Two of these, identical, close on the beam's plane to house a stage light. From the crossing of beam (z, forward) and pivot (y): an 11 mm rivet nut and 38 mm friction washer sit at y 103; brackets pass at y 105. A 184 mm heat sink, rear face z 78.4, takes M4 screws at x ±43.5, y 75.3. A 186 mm front plate ends at z 101. A 133 mm rear panel, inner face z -86, takes M3 screws at x ±39.5, y 47.1. A baffle at z 22 to 23 has radius 94.8, with four 54 mm ears to 97.3. A 59 x 42 mm badge sits ahead of the pivot. Inside goes an M4 earth screw. Air enters behind the baffle and leaves ahead; no finger may enter. Each pivot carries 60 N; a 6 mm safety wire pulls 300 N at the rear. Yearly need: 40,000.

Die-cast A380 gives the bosses, slots and seats in one piece and carries the pivot load. The die opens along the pivot axis, so slots, screw wells and pivot boss need no slides. One edge has clear holes and the other tapped spigots; a second casting turned over fits the first, and one die serves both.

The wall is 2.4 mm, with raised hollow bands that make room for the baffle's ears. Fifteen slots, 5.2 mm wide nominally, lie on both sides of the baffle and keep fingers out. The pivot boss is 43 mm across, wider than the friction washer, with a 4 mm floor for the rivet nut.

Lugs 6 mm thick reach in to the sink's and panel's screws. The safety eye is 8 mm thick with a 9 mm hole, both its edges rounded to 1.5 mm for the wire. The hole's edge on the closing face lies bare, as the second shell's eye is across the beam, and the wire bends over it too; left sharp, it could cut into the wire under the 300 N pull. Powder coat finishes the outside.

CAD program (build123d, mm):

```python
"""Shell. Half of the housing. Two alike close on each other: clear holes on one edge, tapped spigots on the other."""

import functools
from math import asin, cos, degrees, hypot, radians, sin, tan
from build123d import *

BARREL_R, WALL, BAND = 98, 2.4, 2.5  # four bands stand proud of the barrel
FRONT_Z, WAIST_Z, REAR_Z, TAPER, WAIST_R = 102, -2, -88, 15, 60
BAND_HALF = [(106, 36.5), (52, 30.5), (WAIST_Z, 28), (-49, 28.5), (-96, 31.5)]  # z, half width
RAMP = 2.4  # degrees of arc under a band's sloping side
MOUTH_R, REAR_MOUTH_R, RIM_T, RIM_SLOPE, DRAFT = 94, 67, 4, 8, 1.5
RIM_HOLE_R, RIM_HOLE_Z, RIM_HOLE_ANGLE, RIM_HOLE_D, RIM_HOLE_SINK = 96.5, FRONT_Z - 0.35, 18, 2.5, 3.6  # two small countersunk holes in each shell's front rim
VENT_W, EDGE_R = 5.2, 0.8
SIDE_VENTS = [(49.5, 14.5), (39, 14), (28.5, 13.5)]  # z, degrees to each side of the pivot
CORNER_VENTS = [(75, 37, 65.5), (64.5, 22, 66), (54, 21.5, 66.5), (-48, 22.5, 63.5), (-59.5, 24, 61), (-71, 26, 54)]  # z, from, to
FEET, FOOT_H = [(30, 42), (53, 64)], 4  # bumpers on the rear rim: from x, to x
PAD_H, PAD_SHAPE = 1.2, [(31, 99.5), (25.5, 62.5), (0, 54.5)]  # half of the shield under the badge: x, z
BOSS_D, BOSS_Y, BOSS_T = 43, 103, 4
WELLS = [(92, 34.5), (71, -78.5)]  # x, z
WELL_D, WELL_FLOOR, SPIGOT_D, SPIGOT_H = 9.4, 6, 8, 1.5
LUG_ANGLES, REAR_LUG_ANGLES, LUG_T, LUG_DRAFT = (60, 120, 240, 300), (50, 130, 230, 310), 6, 0.6  # seats of the heat sink and the rear panel
EYE_X, EYE_Z, EYE_D, EYE_HOLE, EYE_T = 76.5, -98.5, 18, 9, 8  # each shell has an eye for the safety wire behind its rear rim
EARTH_Z = -35
EARTH_Y = 78
EARTH_BOSS_D = 9
EARTH_THREAD = 8
M4_CLEAR = 4.5
FACE_Z = 100
STANDOFF_L = 16
BOARD_T = 1.6
SINK_SCREW_RING = 87
SINK_T = 4
ARRAY_Z = FACE_Z - STANDOFF_L
SINK_Z = ARRAY_Z - BOARD_T - SINK_T
PANEL_Z = -86
PANEL_SCREW_RING = 61.5
RIVET_NUT_HOLE = 11
UP, DOWN = (Align.CENTER, Align.CENTER, Align.MIN), (Align.CENTER, Align.CENTER, Align.MAX)


def polar(r, angle):
    return r * cos(radians(angle)), r * sin(radians(angle))


def across(y):
    """A sketch plane square to the pivot axis: its x is the head's z, its y the head's x."""
    return Plane.ZX.offset(y)


SINK_SCREWS = [polar(SINK_SCREW_RING, a) for a in LUG_ANGLES]
RIM_HOLES = [polar(RIM_HOLE_R, 90 + s * RIM_HOLE_ANGLE) for s in (-1, 1)]
REAR_LUGS = [polar(PANEL_SCREW_RING, a) for a in REAR_LUG_ANGLES]


def radius_at(z):
    return BARREL_R - max(WAIST_Z - z, 0) * tan(radians(TAPER))


def outside(edges, proud=0):
    """Those that lie on the barrel's skin, or on a band so far proud of it."""
    return [edge for edge in edges for x, y, z in [edge.center()] if hypot(x, y) > radius_at(z) + proud - 0.5]


def barrel(grow):
    """Cylinder and cone, blended at the waist, their radius larger by grow."""
    front, rear = FRONT_Z + 2, REAR_Z - 2
    with BuildPart() as body:
        with BuildSketch(Plane.XZ) as profile:
            Polygon((0, rear), (radius_at(rear) + grow, rear), (BARREL_R + grow, WAIST_Z), (BARREL_R + grow, front), (0, front), align=None)
            fillet(profile.vertices().sort_by(Axis.Y)[2], WAIST_R + grow)
        revolve(axis=Axis.Z)
    return body.part.rotate(Axis.Z, -90)


def banded_barrel(inset):
    """The barrel with the three waisted bands that this half has a share in; with an inset, the room inside it."""
    with BuildPart() as band:
        for stretch in (BAND_HALF[:3], BAND_HALF[2:]):
            for z, half in stretch:
                r = radius_at(z) - inset
                angle = degrees(asin((half - inset / 2) / (r + BAND)))
                top, foot = Vector(polar(r + BAND, angle)), Vector(polar(r, angle + RAMP))
                high, low = top + (top - foot), foot + (foot - top)
                with BuildSketch(Plane.XY.offset(z)):
                    Polygon((low.X, -low.Y), (high.X, -high.Y), (r + 8, 0), (high.X, high.Y), (low.X, low.Y), align=None)
            loft()
        add(barrel(BAND - inset), mode=Mode.INTERSECT)
    return barrel(-inset) + [band.part.rotate(Axis.Z, a) for a in (0, 90, 180)]


def between_rims(inset, slope):
    """All that lies between the conical faces of the front and the rear rim."""
    fall = 30 * tan(radians(slope))
    front, rear = FRONT_Z - inset, REAR_Z + inset
    with BuildPart() as body:
        with BuildSketch(Plane.XZ):
            Polygon((0, rear), (REAR_MOUTH_R, rear), (REAR_MOUTH_R + 30, rear + fall), (MOUTH_R + 30, 0), (MOUTH_R + 30, front - fall), (MOUTH_R, front), (0, front), align=None)
        revolve(axis=Axis.Z)
    return body.part.rotate(Axis.Z, -90)


def shield(inset=0):
    with BuildSketch() as outline:
        Polygon(*[(z, -x) for x, z in PAD_SHAPE[:2]], *[(z, x) for x, z in PAD_SHAPE[::-1]], align=None)
        if inset:
            offset(amount=-inset, kind=Kind.INTERSECTION)
    return outline.sketch


def vent(z, start, end, r):
    """A slot that opens along the pivot axis, with draft."""
    a, b = (Vector(*polar(r, 90 - angle), z) for angle in (start, end))
    chord = (b - a).normalized()
    with BuildPart() as slot:
        for y in (-14, 14):
            grow = 2 * y * tan(radians(DRAFT))
            with BuildSketch(Plane((a + b) / 2 + (0, y, 0), chord, (-chord.Y, chord.X, 0))):
                SlotOverall((b - a).length + grow, VENT_W + grow)
        loft()
    return slot.part


def lug(at, z, nose):
    """A seat that reaches in from the wall along the pivot axis, with the least draft on its two faces."""
    with BuildPart() as seat:
        with BuildSketch(Plane.XY.offset(z - 1)):
            with Locations(at):
                Circle(nose)
                Polygon((-nose, 0), (nose, 0), (nose + 1, 30), (-nose - 1, 30), align=None)
        extrude(amount=LUG_T + 2)
        with BuildSketch(Plane.YZ):
            with Locations((at[1] + 4, z + LUG_T / 2)):
                Trapezoid(LUG_T + 60 * tan(radians(LUG_DRAFT)), 60, 90 - LUG_DRAFT, rotation=90)
        extrude(amount=BARREL_R, both=True, mode=Mode.INTERSECT)
    return seat.part


@functools.cache
def shell_room():
    """The inside of a shell, open at both ends."""
    with BuildPart() as room:
        add(banded_barrel(WALL) & between_rims(RIM_T, 2 * RIM_SLOPE))
        with Locations(Pos(0, 0, FRONT_Z - RIM_T - 1) * Rot(0, 0, -90)):
            Cylinder(MOUTH_R, 40, align=UP)
        with Locations(Pos(0, 0, REAR_Z + RIM_T + 1) * Rot(0, 0, -90)):
            Cylinder(REAR_MOUTH_R, 40, align=DOWN)
        with BuildSketch(across(BOSS_Y - BOSS_T)):
            Circle(BOSS_D / 2 - WALL)
        extrude(amount=-16, taper=-5)
        fillet(room.faces().sort_by(Axis.Y)[-1].edges(), 0.6)
        split(bisect_by=across(0))
        with BuildSketch(across(0)):  # screw bosses
            with Locations(*[(z, s * (x + 5)) for x, z in WELLS for s in (-1, 1)]):
                SlotCenterToCenter(10, WELL_D + 2 * WALL, rotation=90)
        extrude(amount=60, taper=-DRAFT, mode=Mode.SUBTRACT)
        with BuildSketch(across(EARTH_Y)):
            with Locations((EARTH_Z, 0)):
                Circle(EARTH_BOSS_D / 2)
        extrude(amount=20, taper=-DRAFT, mode=Mode.SUBTRACT)
        add([lug(at, SINK_Z - LUG_T, 6) for at in SINK_SCREWS[:2]] + [lug(at, PANEL_Z, 4.5) for at in REAR_LUGS[:2]], mode=Mode.SUBTRACT)
        with BuildSketch(across(0)):  # sockets for the other shell's spigots
            with Locations(*[(z, x) for x, z in WELLS]):
                Circle(SPIGOT_D / 2 + 0.2)
        extrude(amount=SPIGOT_H + 0.3, taper=10)
    return room.part


@functools.cache
def shell_casting():
    with BuildPart() as feet:
        with BuildSketch(Plane.XZ):
            Polygon((REAR_MOUTH_R - 1, REAR_Z - FOOT_H), (REAR_MOUTH_R + 5, REAR_Z - FOOT_H + 1), (REAR_MOUTH_R + 7, REAR_Z + 2), (REAR_MOUTH_R - 1, REAR_Z + 2), align=None)
        revolve(axis=Axis.Z, revolution_arc=180)
        with BuildSketch(across(0)):
            for start, end in FEET:
                with Locations(*[(REAR_Z, s * (start + end) / 2) for s in (-1, 1)]):
                    Trapezoid(end - start + 8, 4 * FOOT_H, 70, rotation=90)
        extrude(amount=BARREL_R - 20, taper=DRAFT, mode=Mode.INTERSECT)
    with BuildPart() as pad:
        with BuildSketch(across(BARREL_R + BAND + 2 * PAD_H)):
            add(shield())
        extrude(amount=-12, taper=-3)
        add(barrel(BAND + PAD_H), mode=Mode.INTERSECT)
    with BuildPart() as eye:
        with BuildSketch(across(0)):
            with Locations((EYE_Z, EYE_X)):
                Circle(EYE_D / 2)
                reach = REAR_Z + 3 - EYE_Z
                Polygon((0, -EYE_D / 2 + 0.1), (reach, -EYE_D / 2 + 0.1), (reach, 1), polar(EYE_D / 2 - 0.1, 50), align=None)
                Circle(EYE_HOLE / 2, mode=Mode.SUBTRACT)
        extrude(amount=EYE_T, taper=DRAFT)
        ends = eye.faces().sort_by(Axis.Y)
        fillet([edge for face in (ends[0], ends[-1]) for edge in face.inner_wires()[0].edges()], 1.5)  # the wire bends over both edges
    with BuildPart() as shell:
        add(banded_barrel(0) & between_rims(0, RIM_SLOPE))
        split(bisect_by=across(0))
        rim = shell.faces().filter_by(GeomType.CONE).sort_by(Axis.Z)[-1]
        fillet(outside(rim.edges()), EDGE_R)
        add([pad.part, feet.part, eye.part])
        with BuildSketch(across(BOSS_Y)):
            Circle(BOSS_D / 2)
        extrude(amount=-14, taper=-8)
        fillet(shell.faces().sort_by(Axis.Y)[-1].edges(), 1.5)
        add(shell_room(), mode=Mode.SUBTRACT)
        with BuildSketch(across(0)):
            with Locations(*[(z, -x) for x, z in WELLS]):
                Circle(SPIGOT_D / 2)
        extrude(amount=-SPIGOT_H, taper=10)
        with BuildSketch(across(WELL_FLOOR)):
            with Locations(*[Pos(z, s * x) * Rot(0, 0, -90 * s) for x, z in WELLS for s in (-1, 1)]):
                Circle(WELL_D / 2)
        extrude(amount=60, taper=-DRAFT, mode=Mode.SUBTRACT)
        fillet(outside(shell.edges(Select.NEW)), EDGE_R)
        for proud, slots in ((BAND, [(z, -half, half) for z, half in SIDE_VENTS]), (0, CORNER_VENTS + [(z, -b, -a) for z, a, b in CORNER_VENTS])):
            add([vent(z, a, b, radius_at(z) + proud) for z, a, b in slots], mode=Mode.SUBTRACT)
            fillet(outside(shell.edges(Select.NEW), proud), EDGE_R)
    return shell.part


with BuildPart() as shell:
    add(shell_casting())
    with Locations(across(WELL_FLOOR)):
        with Locations(*[(z, x) for x, z in WELLS]):
            Hole(M4_CLEAR / 2, WELL_FLOOR + SPIGOT_H)
        with Locations(*[(z, -x) for x, z in WELLS]):
            Hole(4 / 2, WELL_FLOOR + SPIGOT_H)
    with Locations(across(BOSS_Y)):
        Hole(RIVET_NUT_HOLE / 2, BOSS_T + 1)
    with Locations(across(EARTH_Y).location * Pos(EARTH_Z, 0)):
        Hole(4 / 2, EARTH_THREAD)
        Hole(3.3 / 2, EARTH_THREAD + 2)
    with Locations(*[(x, y, SINK_Z) for x, y in SINK_SCREWS[:2]]):
        Hole(4 / 2, LUG_T + 1)
    with Locations(*[(x, y, PANEL_Z) for x, y in REAR_LUGS[:2]]):
        Cylinder(3 / 2, LUG_T + 1, align=UP, mode=Mode.SUBTRACT)
    with Locations(*[(x, y, RIM_HOLE_Z) for x, y in RIM_HOLES]):
        CounterSinkHole(RIM_HOLE_D / 2, RIM_HOLE_SINK / 2, RIM_T + 2, 90)

result = shell.part
```
